Two inductive switches ride on a travelling carriage, and at each end of its run a fixed target must trip them. The switches are M12 with 4 mm range, one 22 mm above the other, and their faces pass 10 mm from the side of a fixed steel beam. Count from the end of normal travel. The upper switch has to slow the carriage from 60 mm before that point. The lower one is the final limit: it must stay quiet in normal travel and trip before the carriage touches its buffer, 12 mm beyond. Both must stay covered when the buffer is reached. The target works outdoors, and 40 are needed each year.

One plate can serve both switches if it has two bands of different length. It is laser-cut from 8 mm S355 and welded flat on the beam, which leaves 10 − 8 = 2 mm to the switch faces, half of their range.

The upper band starts 60 mm before the end of travel. The lower starts 3 mm beyond it, so that normal running leaves the final limit alone, yet it trips some 9 mm before the buffer. A 12 mm face can sense an edge before its centre gets there, so this margin is to be tested. Both bands go on to 25 mm beyond the end, 13 mm past first contact with the buffer.

The plate is 42 mm high. Its step lies 2 mm above the middle, so the upper band is 19 mm high and covers the whole 12 mm face of its switch, while the lower switch passes clear below it. The inner corner of the step has a 3 mm radius. Turned round, the same piece serves the other end.

The part in CadQuery (millimetres):

```python
"""Limit flag. The long upper band slows the carriage, and the short lower one is the final limit. x counts inward from the end of the controller's range."""

import cadquery as cq

FLAG_T, FLAG_H, FLAG_TAIL, SLOW_ZONE, FINAL_LIMIT = 8, 42, 25, 60, 3  # from the end of the controller's range

piece = (
    cq.Workplane("XY")
    .polyline([
        (-FLAG_TAIL, -FLAG_H / 2),
        (-FINAL_LIMIT, -FLAG_H / 2),
        (-FINAL_LIMIT, 2),
        (SLOW_ZONE, 2),
        (SLOW_ZONE, FLAG_H / 2),
        (-FLAG_TAIL, FLAG_H / 2),
    ])
    .close()
    .extrude(FLAG_T / 2, both=True)
    .edges("|Z")
    .edges(cq.selectors.NearestToPointSelector((-FINAL_LIMIT, 2, 0)))
    .fillet(3)
)

result = piece
```
